A vineyard robot carries its lidar and forward camera on a short mast above the deck. This is the upright between the mast's steel foot plate and head plate.

- The plates are 200 mm apart, and both are welded to the upright.
- Screw heads under the head plate leave a space 70 mm in diameter round the axis.
- The sensors' top is 296 mm above the foot plate.
- A hanging cane may pull there with 200 N from any side. The upright may not let the sensors tilt by more than 0.1°.
- Rain and washing water must not collect inside any hollow.
- Three a year.

The pull can come from any side, so a round tube suits it. The moment at the foot is 200 N × 296 mm = 59 N m.

A 40 mm tube with a 3 mm wall has a modulus of 3,000 mm³, which gives 20 MPa. Its top turns by about 0.04°, well within the limit. Steel S235 welds directly to both plates, and 3 mm is a comfortable thickness for that.

The tube is sawn to 200 mm. The plates close both ends, so a half-round notch, 8 mm wide and 4 mm high, in the tube's lower end lets water out. The weld stops at each side of the notch, so that water runs out at the plate's own level. A 4 mm hole, 8 mm above the foot, would leave the weld whole, but up to 6 mm of water could stay below it. The notch goes through one wall only. It raises the stress at the foot to about 24 MPa, and even a threefold stress at its edge stays below 80 MPa. A 10 mm hole stands on the same side, 22 mm below the top. Powder coating after welding protects the outside.

The model, in CadQuery:

```python
"""Mast tube."""

import cadquery as cq

MAST_D = 40
MAST_H = 200
MAST_WALL = 3
MAST_HOLES = [(10, MAST_H - 22), (8, 0)]  # diameter and level; the lower one is half a hole, the notch that drains the tube
SIDE = "XZ"  # its normal points to -Y, the side that the hole and the notch are on

tube = (
    cq.Workplane("XY")
    .circle(MAST_D / 2)
    .circle(MAST_D / 2 - MAST_WALL)
    .extrude(MAST_H)
)
for d, z in MAST_HOLES:
    tube = tube.cut(
        cq.Workplane(SIDE)
        .workplane(offset=MAST_D / 2 - 5)
        .center(0, z)
        .circle(d / 2)
        .extrude(6)
    )

result = tube
```
